A drone's battery is strapped to a smooth flat plate, 37 mm wide, and must not slide on it when the craft brakes or bumps a wall. Something is needed between the two, fixed to the plate, under a load of 9 N at full thrust. The plate has two triangular openings that should stay open: from the pad's centre, each has its point 3.2 mm out to the side and its base 11.8 mm out, 18.8 mm long. Two slots for cable ties must stay open as well: each is 1.6 mm wide and 5.5 mm long fore and aft, and is centred 10.8 mm out to the side and 16.8 mm behind the pad's centre. Four long windows, each from 1 to 6.4 mm out to the side, run under the pad's ends and may be covered. With 3,000 a year to make and fit by hand, it should go on without tools.

Friction is the whole job, so the pad is rubber. It is cut from self-adhesive sheet on a steel-rule die, which makes outline and openings in one stroke and leaves only a backing to peel off.

It measures 46 × 32 mm, which keeps it 2.5 mm inside the plate's edges. Thickness is 2 mm. Some 810 mm² remain after the openings, of which about 610 mm² rest on the plate and the others lie over its long windows, so 9 N press on it with only about 0.015 MPa, and the sheet is hardly squeezed.

The two triangles repeat those of the plate. Eight slanted slots, 6 × 3.4 mm, lie fore and aft of them, and the outline steps in toward both ends. The pad is symmetric about both axes, so it cannot be stuck on the wrong way round.

The step leaves the two tie slots open. They begin 10 mm out to the side: an edge 11 mm out would cover 1 mm of their 1.6 mm width, and no tie goes through the 0.6 mm that is left. The pad's ends therefore reach only 9 mm out, which keeps the rubber about 1 mm clear of the slots and allows for a pad stuck on by hand. The slanted slots are short enough to leave 2.3 mm of rubber along this edge, more than the sheet is thick.

CAD program (CadQuery, mm):

```python
"""Battery pad."""

import cadquery as cq

WINDOW_R = 1
PAD_T = 2
PAD_SLOT_L, PAD_SLOT_W, PAD_SLOT_ANGLE, PAD_SLOT_X, PAD_SLOT_YS = 6, 3.4, 37, 4, (9.3, 16.5)
PAD_QUARTER = [(0, 21, 15), (9, 23.6, 2), (9, 13.5, 3), (16, 8.8, 4)]  # the ends stay clear of the plate's tie slots, which begin 10 mm out
PAD_TRIANGLE = [(3.2, 0), (11.8, 9.4), (11.8, -9.4)]


def symmetric(half):
    return half + [(-x, y, r) for x, y, r in half[::-1] if x]


PAD_OUTLINE = symmetric(PAD_QUARTER + [(x, -y, r) for x, y, r in PAD_QUARTER[::-1]])
PAD_SLOTS = [(side * PAD_SLOT_X, end * y, side * end * PAD_SLOT_ANGLE) for y in PAD_SLOT_YS for side in (1, -1) for end in (1, -1)]

pad = cq.Workplane("XY").polyline([(x, y) for x, y, r in PAD_OUTLINE]).close().extrude(PAD_T)
for x, y, r in PAD_OUTLINE:
    pad = pad.edges(cq.selectors.NearestToPointSelector((x, y, PAD_T / 2))).fillet(r)

window = cq.Workplane("XY").polyline(PAD_TRIANGLE).close().extrude(PAD_T).edges("|Z").fillet(WINDOW_R)
pad = pad.cut(window).cut(window.mirror("YZ"))

for x, y, angle in PAD_SLOTS:
    pad = pad.cut(cq.Workplane("XY").center(x, y).slot2D(PAD_SLOT_L, PAD_SLOT_W, angle).extrude(PAD_T))

result = pad
```
